Each side brush of a floor robot hangs on an upright shaft driven by a belt pulley on top. Design that shaft. Heights are from the floor.

It runs in a moulded tower whose bore tapers from 4.24 mm at height 16.3 to 3.64 at 46.5. The tower's lower face is at 16, in a recess 38 mm wide.

The pulley's hub spans 46.7 to 51. Its bore is 3.34 mm with a flat 1.1 mm from the axis, and a recess in its top is 4.8 mm wide and 0.9 deep.

The brush hub spans 6.4 to 14.1. Its socket is 5 mm round at the top, with flats 3.4 mm apart, and tapers to 4.84 and 3.24 mm at 6.4. Below 6.4 it opens into an 8 mm pocket that ends at 3.8; nothing may stand out of that. Owners pull the brush off downwards by hand and push on a new one, and the shaft and pulley must stay put.

It turns at 139 rpm, and the belt slips at about 25 mN m. Hair and dust are everywhere. Two per robot makes 400,000 a year.

Owners will change brushes without tools, so the lower end is a snap post. It is 4.8 mm across with flats 3.2 mm apart, which carry the torque. A 2.2 mm slot splits it into two prongs about 8 mm long. Each barb must give some 0.4 mm: 1.5 × 1.3 × 0.4 / 8² = 1.2% strain, which acetal takes repeatedly. The barbs' upper faces slope at 45°, so a firm pull frees the brush. The flats may still bind: at the socket's lower end they have only (3.24 − 3.2) / 2 = 0.02 mm a side, less than the two mouldings vary. POST_FLATS must come down to 3.1, which leaves 0.07 mm; across the round sides the prongs can give.

Acetal also runs well in the plastic tower. The shaft tapers from 4 to 3.4 mm with the bore and keeps 0.12 mm of clearance all round. A collar 8.4 mm across sits 0.2 mm under the tower, takes upward thrust and covers the bore's mouth against hair.

The top has a flat to match the pulley. A 2 mm peg above it is melted into a 4.4 mm head inside the pulley's recess, so pulling off a brush cannot draw the shaft out.

It is moulded lying down on the post's flats. The barbs, slot and collar then all open with the mould, without side actions.

The model, in build123d:

```python
"""Brush shaft."""

import math
from build123d import *

DRAFT, FINE_DRAFT = 1, 0.6
PLAY = 0.2
LEAD_IN = 0.3
STAKE_D = 4.4
STAKE_H = 0.9
BRUSH_WELL_Z = 16
BRUSH_TOWER_Z = 46.5
BELT_Z = 49.2
PULLEY_W = 3.6
BRUSH_SHAFT_D, BRUSH_TIP_D, BRUSH_TIP_FLAT, POST_D, POST_FLATS, POST_SPLIT, POST_BARB = 4, 3.4, 1.1, 4.8, 3.2, 2.2, 0.45
BRUSH_SEAT_Z = 6.4
BRUSH_TOP_Z = 14.2


def lean(height, angle=DRAFT):
    """How far a drafted wall leans over its height."""
    return abs(height) * math.tan(math.radians(angle))


def turn(profile, at=(0, 0), mode=Mode.ADD):
    """Revolves (radius, z) points about the upright through at."""
    with BuildSketch(Plane(origin=(*at, 0), x_dir=(1, 0, 0), z_dir=(0, -1, 0))) as section:
        Polygon(*profile, align=None)
    return revolve(section.sketch, Axis((*at, 0), (0, 0, 1)), mode=mode)


def stake(at, d, root_z, head_z, staked):
    """A peg with its melted head, or as moulded, with the same volume."""
    way = math.copysign(1, head_z - root_z)
    r, tip = STAKE_D / 2, STAKE_D / 2 - 0.7
    long = STAKE_H * (r * r + r * tip + tip * tip) / 3 / (d / 2) ** 2
    end = [(d / 2, head_z), (r, head_z), (tip, head_z + way * STAKE_H), (0, head_z + way * STAKE_H)]
    plain = [(d / 2 - lean(long - 0.2, FINE_DRAFT), head_z + way * (long - 0.2)), (d / 2 - LEAD_IN, head_z + way * (long + 0.1)), (0, head_z + way * (long + 0.1))]
    turn([(0, root_z), (d / 2 + lean(head_z - root_z, FINE_DRAFT), root_z), *(end if staked else plain)], at)


staked = True

r, tip, top = POST_D / 2, BRUSH_SEAT_Z - 2.4, BELT_Z + PULLEY_W / 2 - STAKE_H
collar_z = BRUSH_WELL_Z - PLAY
with BuildPart() as stem:
    turn([(0, tip), (r - 0.5, tip), (r + POST_BARB, BRUSH_SEAT_Z - 0.9), (r + POST_BARB, BRUSH_SEAT_Z - POST_BARB), (r, BRUSH_SEAT_Z), (r, BRUSH_TOP_Z), (0, BRUSH_TOP_Z)])
    Box(3 * POST_D, POST_FLATS, 3 * BRUSH_TOP_Z, mode=Mode.INTERSECT)
    with BuildSketch(Plane.XZ):  # split, so that the barbs can give
        with Locations((0, tip)):
            SlotOverall(2 * (BRUSH_TOP_Z - 0.1 - tip), POST_SPLIT, rotation=90)
    extrude(amount=POST_D, both=True, mode=Mode.SUBTRACT)
    turn([(0, BRUSH_TOP_Z), (4.2, BRUSH_TOP_Z), (4.2, collar_z), (BRUSH_SHAFT_D / 2, collar_z), (BRUSH_TIP_D / 2, BRUSH_TOWER_Z), (BRUSH_TIP_D / 2, top - LEAD_IN), (BRUSH_TIP_D / 2 - LEAD_IN, top), (0, top)])
    with Locations((0, BRUSH_TIP_FLAT, BRUSH_TOWER_Z + PLAY)):
        Box(BRUSH_SHAFT_D, 2, 2 * PULLEY_W, align=(Align.CENTER, Align.MIN, Align.MIN), mode=Mode.SUBTRACT)
    stake((0, 0), 2, top - LEAD_IN, top, staked)  # keeps the pulley on when a brush is pulled off

result = stem.part
```
